- Needed: 300 a year, one per data glove.
- Job: hold the two bearings of the thumb linkage's swing pivot over a sensor, cantilevered from a post.
- Datum: swing axis at the lower bearing's underside, z = 0; x to the thumb's tip.
- Bearings: two flanged, 4 × 9 × 4 mm, flange 10.3 × 1 mm, stacked from z 0 to 8 with the flanges outward.
- Post: top face at z 1.6, from x −16.5 to −9.5, 19 mm wide. Two pegs, 2 mm across and 1.2 mm high, at x −13, y ±5.4; M2 thread at x −12.7, y 0. Post and pegs are printed and scatter by about 0.2 mm.
- Below: a wall round the sensor ends at z −0.2. Above: a yoke sweeps at z 8.8.
- Load: 800 N mm of tilt across the thumb, from a snag.

The deck is a short arm in torsion between post and bearings. A section 19 × 3.9 mm sees 800 / (0.29 × 19 × 3.9²) = 9.5 MPa, well within printed PA12, and 300 a year don't pay for a mould.

The arm lies between z 1.6 and 5.5. A 0.5 mm washer and a 2 mm screw head on it end at z 8.0, under the sweeping yoke. Only a boss of 13.4 mm diameter takes the full height from z 0 to 7, for the bearings. They share one bore, reamed in one pass, and the upper flange has 0.2 mm of room so that the stack isn't pinched.

One peg hole is round, 2.3 mm. The other is a slot 2.7 mm long in line with both pegs. The screw hole is 2.4 mm, so the screw only clamps. With the screw just 5.4 mm from the pegs, tighter holes could jam on the print's scatter.

CAD program (CadQuery, mm):

```python
"""Thumb deck."""

import math
import cadquery as cq


class F684:
    outside, width, flange, lip = 9, 4, 10.3, 1


LEAD_IN = 0.3
PRESS = 0.06
EDGE_R = 0.4
PRINTED_PLAY = 0.3
DECK = 7
DECK_D = 13.4
FLOAT = 0.2  # under a swivel's upper flange, so that the print's scatter can't pinch the two bearings
PEG_D, PEG_H, PEG_SLOT = 2, 1.2, 2.7  # PEG_SLOT: the length of the second peg's hole
PEGGED_CLEAR = 2.4  # ISO 273 medium, for the M2 screws of a printed piece that its pegs locate
THUMB_W = 19
THUMB_DECK = 8
THUMB_SLOT = 9.6
THUMB_TOP = 13.5
THUMB_POST, THUMB_SCREW, THUMB_PEGS = (-16.5, -9.5), (-12.7, 0), ((-13, 5.4), (-13, -5.4))


def turned(*profile):
    """A solid of revolution about z, through the points (r, z)."""
    return cq.Workplane("XZ").polyline(profile).close().revolve(360, (0, 0, 0), (0, 1, 0))


def flipped(room):
    return room.rotate((0, 0, 0), (1, 0, 0), 180)


def bore(d, depth, counter=0, counter_depth=0):
    """The room of a hole down from z = 0, with its lead-in and any counterbore."""
    mouth = [(counter / 2, 0), (counter / 2, -counter_depth)] if counter else []
    return turned((0, 0), *mouth, (d / 2 + LEAD_IN, -counter_depth), (d / 2, -counter_depth - LEAD_IN), (d / 2, -depth), (0, -depth))


def seat(bearing):
    """The room of a flanged bearing that lies flush with z = 0."""
    return bore(bearing.outside - PRESS, bearing.width, bearing.flange + PRINTED_PLAY, bearing.lip)


def swivel_seats(body):
    """Two like bearings share one bore. The upper one's flange stands proud; the lower one lies flush."""
    upper = bore(F684.outside - PRESS, DECK, F684.flange + PRINTED_PLAY, FLOAT)
    return body.cut(upper.translate((0, 0, DECK))).cut(flipped(seat(F684)))


def peg_holes(body, places, z):
    """A round hole locates the piece on its first peg. A slot along the line of both takes the second, which only keeps it from turning"""
    (x, y), (slot_x, slot_y) = places
    width, depth = PEG_D + PRINTED_PLAY, PEG_H + 0.3
    angle = math.degrees(math.atan2(slot_y - y, slot_x - x))
    plane = cq.Workplane("XY", origin=(slot_x, slot_y, z))
    slot = plane.slot2D(PEG_SLOT, width, angle).extrude(depth)
    lead_in = plane.slot2D(PEG_SLOT + 2 * LEAD_IN, width + 2 * LEAD_IN, angle).extrude(LEAD_IN, taper=45)
    return body.cut(flipped(bore(width, depth)).translate((x, y, z))).cut(slot).cut(lead_in)


under, top = THUMB_SLOT - THUMB_DECK, THUMB_TOP - THUMB_DECK
rear, half = THUMB_POST[0], THUMB_W / 2
deck = (
    cq.Workplane("XY", origin=(0, 0, under))
    .moveTo(0, half)
    .lineTo(rear, half)
    .lineTo(rear, -half)
    .lineTo(0, -half)
    .threePointArc((half, 0), (0, half))
    .close()
    .extrude(top - under)
    .faces(">Z")
    .edges()
    .fillet(EDGE_R)
)
deck = deck.union(cq.Workplane("XY").circle(DECK_D / 2).extrude(DECK))
deck = swivel_seats(deck)
deck = deck.cut(bore(PEGGED_CLEAR, top).translate((*THUMB_SCREW, top)))
deck = peg_holes(deck, THUMB_PEGS, under)

result = deck
```
